A trolley's right push post is a 20 mm square slotted profile. Two screws hold its foot to a cross rail, 10 and 30 mm below the rail's top, and can't resist sideways pushes alone. This part steadies the post.

Measured from the post's axis, its front face and the rail's top:
- The rail runs crosswise directly ahead of the post. It is 20 mm wide, ends 10 mm outboard of the axis and continues inboard. It may be drilled through from below.
- The post's front face has a central slot, 6.2 mm wide, for M5 nuts.
- A deck that lifts out begins 20 mm ahead of the post's face.
- Load: 100 N sideways, either way, 838 mm above the rail. Count on no help from the post's upper end.
- Reckon with 0.5 kN of friction and 5 kN of preload for each M5 screw.
- Indoor use; 50 a year.

The push makes 100 x 858 = 86 N m about the middle of the foot screws. Holding the post at a mean height of 100 mm gives a lever of 120 mm, so the force there is 715 N. Two M5 screws, at 90 and 110 mm, hold 1,000 N by friction.

The rail ends just outboard of the post, so the sole reaches inboard: 56 mm long, 12 high and 19 deep, which stays clear of the deck. Two M5 threads, 10 and 40 mm from the axis, take screws from below. Tilting loads one of them with about 71.5 N m / 38 mm = 1.9 kN, well under its preload.

The web is 6.35 mm thick and tapers from 40 mm wide at the sole to 16 at the top, as the moment does. At its root it sees 715 x 88 / 1,690 = 37 MPa.

Sole and web are milled in one piece from 6061-T6, with a 5 mm cutter radius where the web's sloping edge meets the sole, then anodised black.

CAD program (FreeCAD, mm):

```python
"""Right post shoe."""

import FreeCAD as App
import Part
from FreeCAD import Vector

BAR = 20
SHOE_OUT, SHOE_IN, SHOE_SOLE, SHOE_TAPS = 8, 48, 12, (10, 40)  # the post shoe's sole: its ends from the post's axis, its height, its threads inboard of that axis
SHOE_H, SHOE_ROOT, SHOE_SCREWS = 118, 32, (90, 110)  # its web: height over the rear rail, inboard reach at the sole, heights of the screws
WEDGE_W = 19
PLATE = 6.35
CUTTER_R = 5
CLEAR = {3: 3.4, 4: 4.5, 5: 5.5, 6: 6.6}


def post_shoe():  # stands on the rear rail ahead of a post, and holds the post against sideways pushes at its grip
    """The right one: x runs inboard from the post's axis, y up from the rail, z forward from the post's face."""
    points = [(-SHOE_OUT, 0), (SHOE_IN, 0), (SHOE_IN, SHOE_SOLE), (SHOE_ROOT, SHOE_SOLE), (SHOE_OUT, SHOE_H), (-SHOE_OUT, SHOE_H)]
    outline = Part.makePolygon([Vector(x, y, 0) for x, y in points + points[:1]])
    shoe = Part.Face(outline).extrude(Vector(0, 0, WEDGE_W))
    upright = [e for e in shoe.Edges if abs(e.CenterOfMass.z - WEDGE_W / 2) < 1e-6]
    corners = [e for e in upright if round(e.CenterOfMass.x) == SHOE_ROOT or round(e.CenterOfMass.y) == SHOE_H]
    shoe = shoe.makeFillet(CUTTER_R, corners)
    shoe = shoe.cut(Part.makeBox(SHOE_OUT + SHOE_IN, SHOE_H, WEDGE_W, Vector(-SHOE_OUT, SHOE_SOLE, PLATE)))
    holes = [Part.makeCylinder(CLEAR[5] / 2, WEDGE_W, Vector(0, h, 0)) for h in SHOE_SCREWS]
    holes += [Part.makeCylinder(5 / 2, SHOE_SOLE, Vector(u, 0, BAR / 2), Vector(0, 1, 0)) for u in SHOE_TAPS]
    return shoe.cut(holes).removeSplitter()


result = post_shoe()
Part.show(result)
```
